- Limits a wheel's steering to 95 degrees either way from straight ahead, as a hard stop. 120 a year.
- Datum: the steering axis and the top face of the gear that turns on it; x = 0, y = 0 on the axis, and straight ahead puts this part's middle on +x.
- It is screwed to the gear by two M8 screws at 56 mm radius, 22 degrees either side of +x.
- Fixed pillars to run against: 20 mm in diameter, at (−66, ±66).
- Keep clear of a 70 mm locknut on the axis; a plate 11 mm above the gear wherever x is below −37; and a 12 mm sensor at (−49, 33) whose tip is 2 mm above the gear.
- Load: 200 N m of steering torque against a pillar.
- Dry, inside the body.

The stop angle is set by two flanks, so a flat sector cut by laser does the whole job. The pillars stand at 135 degrees and 93.3 mm radius, and each takes up 6.15 degrees on its near side. Taking off 95 leaves a half angle of 33.85 degrees.

The outer radius is 99 mm. The flank touches the pillar at 92.8 mm, so the contact lies safely inside the corner. The inner radius of 40 mm clears the locknut by 5 mm.

At 200 N m the pillar pushes with 2.2 kN, and the worse screw sees about 3.3 kN. S235 of 8 mm takes that, and passes 3 mm under the fixed plate. The screw heads stand higher, but at full lock they stop 5 mm short of the plate's edge. The sector also stops short of the sensor.

The model, in build123d:

```python
"""Steering stop. A sector on the gear, whose flanks meet the two nearer pillars at STEER_STOP either way."""

import math
from build123d import *

SIDES = (1, -1)
CUT = Mode.SUBTRACT
CLEAR = {3: 3.4, 4: 4.5, 5: 5.5, 6: 6.6, 8: 9, 10: 11, 12: 12.5, 16: 16.5}


def polar(radius, angle, centre=(0, 0)):
    return centre[0] + radius * math.cos(math.radians(angle)), centre[1] + radius * math.sin(math.radians(angle))


def corners_of(x, y):
    return [(i * x, j * y) for i in SIDES for j in SIDES]


MODULE = 2
GEAR_TEETH = 72
PINION_TEETH = 24
PINION_X = -MODULE * (GEAR_TEETH + PINION_TEETH) / 2
PILLAR_D = 20
PILLARS = [(PINION_X + x, y) for x, y in corners_of(30, 66)]
STEER_STOP, STOP_R, STOP_T, STOP_SCREWS = 95, (40, 99), 8, [polar(56, side * 22) for side in SIDES]


def pins(diameter, points, way, length, mode=Mode.ADD):
    with Locations(*[Plane(Vector(p), z_dir=way) for p in points]):
        Cylinder(diameter / 2, length, align=(Align.CENTER, Align.CENTER, Align.MIN), mode=mode)


def drill(diameter, points, way, depth):
    pins(diameter, points, way, depth, CUT)


def through(diameter, points, plane=Plane.XY, reach=30):
    """Holes square to a plane, to reach on either side of it."""
    drill(diameter, [plane.from_local_coords((*p, -reach)) for p in points], plane.z_dir, 2 * reach)


(x, y), (inner, outer) = PILLARS[0], STOP_R
half = math.degrees(math.atan2(y, x) - math.asin(PILLAR_D / 2 / math.hypot(x, y))) - STEER_STOP
with BuildPart() as stop:
    with BuildSketch():
        Circle(outer)
        Circle(inner, mode=CUT)
        Polygon((0, 0), polar(2 * outer, -half), polar(2 * outer, half), align=None, mode=Mode.INTERSECT)
    extrude(amount=STOP_T)
    through(CLEAR[8], STOP_SCREWS)

result = stop.part
```
